A laser scanner stands out from the corner of a vehicle, where it meets gate posts first. It rests on a shelf of its own; this part covers it from above.

- The scanner is 103 mm in diameter and 55.5 mm high. Its axis is upright, 76 mm out from a flat steel face.
- The part starts 0.5 mm above the scanner's top, so that it doesn't rest on it, and nothing may hang below that level into its view.
- Two M5 screws hold it to the face, 44 mm to each side of the axis and 29 mm above the part's underside.
- The face's flat is 134 mm wide.
- It must take 300 N up or down at its outer rim, and glancing knocks from the side.
- It stays outdoors all year. 60 a year.

To meet a post before the scanner does, the cover must reach past it. Its rim has a 75 mm radius, 23.5 mm beyond the scanner all round. It is 15 mm thick, so its edge takes a knock without bending.

A flange, 118 mm wide, 28 mm high and 8 mm thick, stands up at the back, out of the scanner's view. With 300 N upward at the rim, 151 mm out, the part levers on the flange's top edge, 14 mm from the screws. Each screw then takes about 1.6 kN, well within an M5. Two ribs, 6 mm thick, carry that moment from plate to flange. They stand at 24 mm from the middle, clear of the screw heads.

The part is milled from aluminium 6061-T6 plate from one side, since plate, ribs and flange all open upward. The two screw holes in the flange are drilled in a second set-up. The 5.5 mm corner radii let an ordinary cutter clear the pockets. At 60 a year a casting pattern isn't worth it. Anodising protects it outdoors.

The part in CadQuery (millimetres):

```python
"""Lidar guard. The plate over the lidar, with its flange and two ribs."""

import cadquery as cq


def both(size):
    return -size, size


CLEAR = {3: 3.4, 4: 4.5, 5: 5.5, 6: 6.6, 8: 9, 10: 11, 12: 13.5, 16: 17.5}
LIDAR_OUT = 76
GUARD_T = 15
GUARD_FLANGE = (118, 28, 8)
GUARD_RIB = (24, 6)
GUARD_SCREWS = both(44)
RIB_TIP, RIB_FLAT, GUARD_FILLET = -20, 8, 5.5
GUARD_SCREW_Z = GUARD_T + GUARD_FLANGE[1] / 2


def guard_plate():
    """Around the lidar's axis; the flat steel face lies toward +y."""
    return (
        cq.Workplane("XY")
        .circle(LIDAR_OUT - 1)
        .extrude(GUARD_T)
        .union(cq.Workplane("XY").box(GUARD_FLANGE[0], LIDAR_OUT, GUARD_T, centered=(True, False, False)))
        .edges("|Z")
        .filter(lambda e: 1 < e.Center().y < LIDAR_OUT - 1)
        .fillet(12)
    )


(w, high, t), (rib_x, rib_t) = GUARD_FLANGE, GUARD_RIB

flange = cq.Workplane("XY", origin=(0, LIDAR_OUT - t / 2, GUARD_T)).box(w, t, high, centered=(True, True, False))
for x in both(rib_x):
    rib = (
        cq.Workplane("YZ", origin=(x, 0, 0))
        .polyline([
            (RIB_TIP, GUARD_T),
            (LIDAR_OUT - t, GUARD_T),
            (LIDAR_OUT - t, GUARD_T + high),
            (LIDAR_OUT - t - RIB_FLAT, GUARD_T + high),
        ])
        .close()
        .extrude(rib_t / 2, both=True)
    )
    flange = flange.union(rib)

# upright corners between the ribs and the flange
flange = (
    flange.edges("|Z")
    .filter(lambda e: abs(e.Center().y - (LIDAR_OUT - t)) < 0.01 and abs(e.Center().x) < w / 2 - 1)
    .fillet(GUARD_FILLET)
)

guard = (
    guard_plate()
    .union(flange)
    .copyWorkplane(cq.Workplane("XZ", origin=(0, LIDAR_OUT - t, 0)))
    .pushPoints([(x, GUARD_SCREW_Z) for x in GUARD_SCREWS])
    .hole(CLEAR[5], t)
)

result = guard
```
